Background: a needle is driven up and down by a lead screw between two guide rods. Design the plate that closes the top of this axis and carries its motor. Datum: the screw's axis at the plate's underside; y points forward.

- Guide rods: 8 mm, tapped M4, at x = ±18, y = 0. They must be held square and at equal length.
- The screw's upper bearing, a 625 (5 x 16 x 5), takes the thrust: 86 N in use, 205 N at stall, upward. 45 N of each comes from a wave spring under the screw's lower bearing.
- A NEMA 17 motor hangs below at y = -45, joined by a belt above the plate. The belt needs tensioning.
- A slotted sensor with fixing holes 19 mm apart hangs below at x = -34, its holes at y = -6 and 13.
- A belt guard, 44 mm wide inside, is screwed on from both sides, M3, at y = -39 and -51.
- At the ends of travel, fixed sheet metal stands 49 mm to either side.
- The needle's head, 13 mm across, and the tube fitting on it rise in front of the plate, at x = 0, y = 20.
- The whole axis moves, so weight counts. 1,200 a year.

Rods, bearing and motor all need true positions in one face, so the plate is milled from 6061, 10 mm thick. The rod and bearing seats are cut from below in one set-up, each 5 mm deep. The rods bottom in their seats and are drawn home by M4 screws from above, which fixes their length.

The bearing's seat is 15.99 mm, a light press. Thrust goes up into the shoulder left round a 13 mm hole, which touches only the outer ring. Between bearing and rod seats 6 mm of metal remains.

For belt tension the motor's pilot hole is 23 mm and its screw holes 4 mm, so the motor can slide 0.5 mm each way.

The outline follows what the plate carries, to save moving weight: 44 mm wide at the motor, so the guard fits flush on its sides, 52 mm across the rods, and an ear on the left for the sensor that ends 40 mm from the axis, inside the free 49. The front edge, at y = 12, stays 1.5 mm behind the needle's head.

CAD program (build123d, mm):

```python
"""Top plate. Drawn about the needle's line, with z up from the table: the brief's datum lies at (0, -20, 270) here."""

import math
from build123d import *

PITCH = {2.5: 0.45, 3: 0.5, 4: 0.7}
CLEAR = {2.5: 2.9, 3: 3.4, 4: 4.5}
LEAD_IN = 0.5
MOTOR = 42
MOTOR_HOLES = 31
MOTOR_PILOT = 22
BEARING = (5, 16, 5)
SEAT_GRIP = 0.01
SEAT_PLAY, WAVE = 0.02, (12, 15.7, 1.6)  # each screw's far bearing slides in its seat, against a wave spring: bore, outside, fitted height
BELT_CENTRES = 45
PLATE, SEAT = 10, 5  # end plates; depth of their rod and bearing seats
SENSOR_HOLES, SENSOR_OFF = 19, 8  # light barriers; from the flag's face to the beam
ROD = 8
HEAD_HALF = 26
SHELF_TOP = 158
Z_AXIS, Z_RODS_X, Z_SPAN = -20, (-18, 18), 112
TOP_PLATE_Z = SHELF_TOP + Z_SPAN
Z_MOTOR = (0, Z_AXIS - BELT_CENTRES)
Z_FLAG_Y = -16.5
TOP_PLATE_HALF, TOP_PLATE_Y = MOTOR / 2 + 1, (Z_MOTOR[1] - MOTOR / 2 + 1, Z_AXIS + 12)
GUARD_SCREWS = [(Z_MOTOR[1] + s * 6, TOP_PLATE_Z + PLATE / 2) for s in (-1, 1)]
WAY = {"x": Vector(1, 0, 0), "y": Vector(0, 1, 0), "z": Vector(0, 0, 1)}


def outline(corners):
    """A sketch through corners (u, v), or (u, v, radius) where they are rounded."""
    points, runs = [Vector(*c[:2]) for c in corners], []
    for k, (corner, here) in enumerate(zip(corners, points)):
        back, on = (points[k - 1] - here).normalized(), (points[(k + 1) % len(points)] - here).normalized()
        r, half = (corner[2] if len(corner) > 2 else 0), math.radians(back.get_angle(on)) / 2
        runs.append([here + back * (r / math.tan(half)), here + (back + on).normalized() * (r / math.sin(half) - r),
            here + on * (r / math.tan(half))] if r else [here])
    edges = []
    for run, following in zip(runs, runs[1:] + runs[:1]):
        if len(run) == 3:
            edges.append(Edge.make_three_point_arc(*run))
        if (following[0] - run[-1]).length > 1e-6:
            edges.append(Edge.make_line(run[-1], following[0]))
    return Face(Wire(edges))


def discs(spots, d):
    return [Pos(*at) * Face(Wire.make_circle(d / 2)) for at in spots]


def square(at, side):
    return [(at[0] + a * side / 2, at[1] + b * side / 2) for a in (-1, 1) for b in (-1, 1)]


def pair(at, apart, along):
    """Two spots about at, apart along the sketch's first (0) or second (1) axis."""
    return [(at[0] + s * apart / 2 * (1 - along), at[1] + s * apart / 2 * along) for s in (-1, 1)]


def plane(axis, level):
    """Sketch planes: across x it holds (y, z), across y (x, z), across z (x, y)."""
    return {"x": Plane.YZ.offset(level), "y": Plane.XZ.offset(-level), "z": Plane.XY.offset(level)}[axis]


def pad(axis, sketch, start, end, mode=Mode.ADD):
    """Extrudes a sketch, or several, along an axis."""
    faces = [plane(axis, start) * f for f in (sketch if isinstance(sketch, list) else [sketch])]
    extrude(faces, amount=abs(end - start), dir=WAY[axis] * math.copysign(1, end - start), mode=mode)


def cut(axis, sketch, start, end):
    pad(axis, sketch, start, end, Mode.SUBTRACT)


def holes(axis, spots, d, start, end):
    cut(axis, discs(spots, d), start, end)


def places(axis, spots, level, sign=1):
    """Locations at spots on a sketch plane, their z pointing along the axis or against it."""
    return [Plane(plane(axis, level).from_local_coords(at), plane(axis, level).x_dir, WAY[axis] * sign).location for at in spots]


def spun(profile):
    """A solid of revolution about z from corners (r, z)."""
    return Solid.revolve(Plane.XZ * outline(profile), 360, Axis.Z)


def sink(axis, spots, mouth, sign, profile):
    add([at * spun(profile) for at in places(axis, spots, mouth, sign)], mode=Mode.SUBTRACT)


def seats(axis, spots, d, mouth, depth):
    """Flat-bottomed seats with a lead-in; depth counts along the axis, with its sign."""
    sink(axis, spots, mouth, math.copysign(1, depth), [(0, 0), (d / 2 + LEAD_IN, 0), (d / 2, LEAD_IN), (d / 2, abs(depth)), (0, abs(depth))])


def blind_thread(d, depth, pitch=None):
    """The room of a blind tapped hole: thread, three pitches of drilled hole, and the drill's point."""
    pitch = pitch or PITCH[d]
    core, deep = (d - pitch) / 2, depth + 3 * pitch
    return [(0, 0), (d / 2, 0), (d / 2, depth), (core, depth), (core, deep), (0, deep + core * math.tan(math.radians(20)))]


def tapped(axis, spots, d, mouth, depth):
    sink(axis, spots, mouth, math.copysign(1, depth), blind_thread(d, abs(depth)))


def rod_seats(axis, spots, d, inner, outer):
    """Seats for rod ends in the inner face of an end plate, with the holes for the screws that draw them home."""
    seats(axis, spots, d, inner, math.copysign(SEAT, outer - inner))
    holes(axis, spots, CLEAR[4], inner, outer)


def bearing_seat(axis, at, inner, outer, floating=False):
    """For a 625 bearing; the shoulder touches its outer ring only. A floating one slides, with a wave spring behind it."""
    d, depth = (BEARING[1] + SEAT_PLAY, BEARING[2] + WAVE[2]) if floating else (BEARING[1] - SEAT_GRIP, BEARING[2])
    seats(axis, [at], d, inner, math.copysign(depth, outer - inner))
    holes(axis, [at], WAVE[0] if floating else BEARING[1] - 3, inner, outer)


def motor_face(axis, at, start, end, slack=0):
    """For a NEMA 17 face; with slack the motor slides to tension its belt."""
    holes(axis, [at], MOTOR_PILOT + (2 * slack or 0.1), start, end)
    holes(axis, square(at, MOTOR_HOLES), 4 if slack else CLEAR[3], start, end)


Z_SENSOR = (-HEAD_HALF - SENSOR_OFF, Z_FLAG_Y)
Z_RODS = [(x, Z_AXIS) for x in Z_RODS_X]

low, high, half, ear = TOP_PLATE_Z, TOP_PLATE_Z + PLATE, TOP_PLATE_HALF, Z_SENSOR[0] - 6
(back, front), waist = TOP_PLATE_Y, Z_AXIS - 12
with BuildPart() as p:
    pad("z", outline([(-half, back, 4), (half, back, 4), (half, waist - 8, 8), (HEAD_HALF, waist, 4), (HEAD_HALF, front, 4),
        (-half + 2, front, 6), (-HEAD_HALF - 2, front + 6, 4), (ear, front + 6, 4), (ear, waist, 4), (-half, waist - 8, 8)]), low, high)
    rod_seats("z", Z_RODS, ROD, low, high)
    bearing_seat("z", (0, Z_AXIS), low, high)
    motor_face("z", Z_MOTOR, low, high, 0.5)
    holes("z", pair(Z_SENSOR, SENSOR_HOLES, 1), 3, low, high)
    for s in (-1, 1):
        tapped("x", GUARD_SCREWS, 3, s * half, -s * 5.5)

result = p.part
```
